The seal goes between two identical stainless flanges, 50.5 mm in diameter with a 21.5 mm bore. Each face has a half-round groove of 1.6 mm radius on a 43.5 mm circle. A clamp draws the faces to 1.7 mm apart with about 9 kN; nothing else stops them, so the seal sets the final gap.

It has to hold 10 bar of water and stay put in an upright face while the second flange is brought up. A 19 mm pig passes through the bore. It sees milk fat, beer, acid and hot caustic rinses, 70% ethanol and steam at 121 °C. Users peel it out by hand for washing and replace it when worn. 20,000 a year go into new sets.

The seal is a flat ring with a round bead on each face. The web is 2 mm thick, so closing to 1.7 mm squeezes it by 15%. Spread over the ring's 1,560 mm², 9 kN is 5.8 MPa, well above the 1 MPa of the water.

The beads have a radius of 1.65 mm, 0.05 mm more than the grooves. They grip when pressed in, which holds the ring in an upright face and centres it. Over both beads it is 5.3 mm thick.

Squeezed rubber has to go somewhere, so the free bore is 22.6 mm, 1.1 mm larger than the pipe's. It closes toward the pipe's bore as the clamp tightens; how far it bulges past it is to be tested with the pig. The outside is 50 mm, just inside the flange's rim.

FKM stands fat, acid and the steam temperature. Hot caustic ages it, so it is treated as a wearing part. It is compression moulded, with the parting line at mid-thickness so that flash stays off both sealing faces.

CAD program (CadQuery, mm):

```python
"""Gasket."""

import cadquery as cq

GROOVE_D, GROOVE_R = 43.5, 1.6  # gasket groove
GASKET_D, GASKET_BORE, WEB = 50, 22.6, 2
BEAD_R = GROOVE_R + 0.05  # the beads fill the grooves, and cling in an upright face

gasket = (
    cq.Workplane("XZ")
    .moveTo(GASKET_BORE / 2, -WEB / 2)
    .lineTo(GROOVE_D / 2 - BEAD_R, -WEB / 2)
    .threePointArc((GROOVE_D / 2, -WEB / 2 - BEAD_R), (GROOVE_D / 2 + BEAD_R, -WEB / 2))
    .lineTo(GASKET_D / 2, -WEB / 2)
    .lineTo(GASKET_D / 2, WEB / 2)
    .lineTo(GROOVE_D / 2 + BEAD_R, WEB / 2)
    .threePointArc((GROOVE_D / 2, WEB / 2 + BEAD_R), (GROOVE_D / 2 - BEAD_R, WEB / 2))
    .lineTo(GASKET_BORE / 2, WEB / 2)
    .close()
    .revolve(360, (0, 0, 0), (0, 1, 0))
)

result = gasket
```
